A pool robot drives and scrubs on two brush rollers, and this is the tube inside each. Take mid-length as the datum.

Rubber brushes with a 62 mm hub surround it. They need at least 3.5 mm of rubber outside the tube. Each brush is slit along one side so that it can be changed with the roller in place, and the tube must hold the slit's two edges. Together these are hooked: 5.8 mm wide at the neck, 10 mm at the hook, 5.2 mm deep, with the hook starting 2.1 mm below the surface. The flanges of the roller's end pieces stand at ±142 mm, and the end pieces need the last 20 mm inside each end.

At a stall the tube passes 5.3 N m to the brushes and to its far end. It is always in chlorinated water and must be able to fill with it. Yearly need: 40,000.

The section is the same from end to end, so it is an extruded PVC profile, sawn to 284 mm. PVC stands pool water.

Eight flats, 50 mm across, carry the torque to brushes and end pieces by their shape. The corners reach 27.1 mm from the axis, which leaves 3.9 mm of rubber inside the 62 mm hub.

A channel runs along one flat for the brush's edges. Its mouth is 6 mm wide and it opens to 10.4 mm under lips 2 mm thick. It is 5.5 mm deep, so the hooks fit with a little play and still can't pull straight out. The channel also gives the end pieces one definite angle.

The 2 mm wall continues behind the channel, so the tube stays closed in section. Its shear stress at a stall is 5,330 / (2 x 1,840 x 2) = 0.7 MPa. The inside is open from end to end and floods.

The part in CadQuery (millimetres):

```python
"""Roller core."""

from math import cos, pi, sin
import cadquery as cq

CORE_AF, CORE_WALL, CORE_X = 50, 2, 142
CHANNEL_MOUTH = 6
CHANNEL_W = 10.4
CHANNEL_DEEP = 5.5


def regular(sides, across_flats):
    reach = across_flats / 2 / cos(pi / sides)
    return [(reach * cos((2 * k + 1) * pi / sides), reach * sin((2 * k + 1) * pi / sides)) for k in range(sides)]


CHANNEL_LIP, CHANNEL_FLOOR = CORE_AF / 2 - CORE_WALL, CORE_AF / 2 - CHANNEL_DEEP
CHANNEL = [(CORE_AF / 2, CHANNEL_MOUTH / 2), (CHANNEL_LIP, CHANNEL_MOUTH / 2), (CHANNEL_LIP, CHANNEL_W / 2), (CHANNEL_FLOOR, CHANNEL_W / 2)]
CHANNEL_BACK = [(CHANNEL_LIP, CHANNEL_W / 2 + CORE_WALL), (CHANNEL_FLOOR - CORE_WALL, CHANNEL_W / 2 + CORE_WALL)]
CORE_OUTSIDE, CORE_INSIDE = (
    [*regular(8, across_flats), *((x, -y) for x, y in dent), *reversed(dent)]
    for across_flats, dent in ((CORE_AF, CHANNEL), (CORE_AF - 2 * CORE_WALL, CHANNEL_BACK))
)

core = (
    cq.Workplane("XY")
    .polyline(CORE_OUTSIDE).close()
    .polyline(CORE_INSIDE).close()
    .extrude(CORE_X, both=True)
)

result = core
```
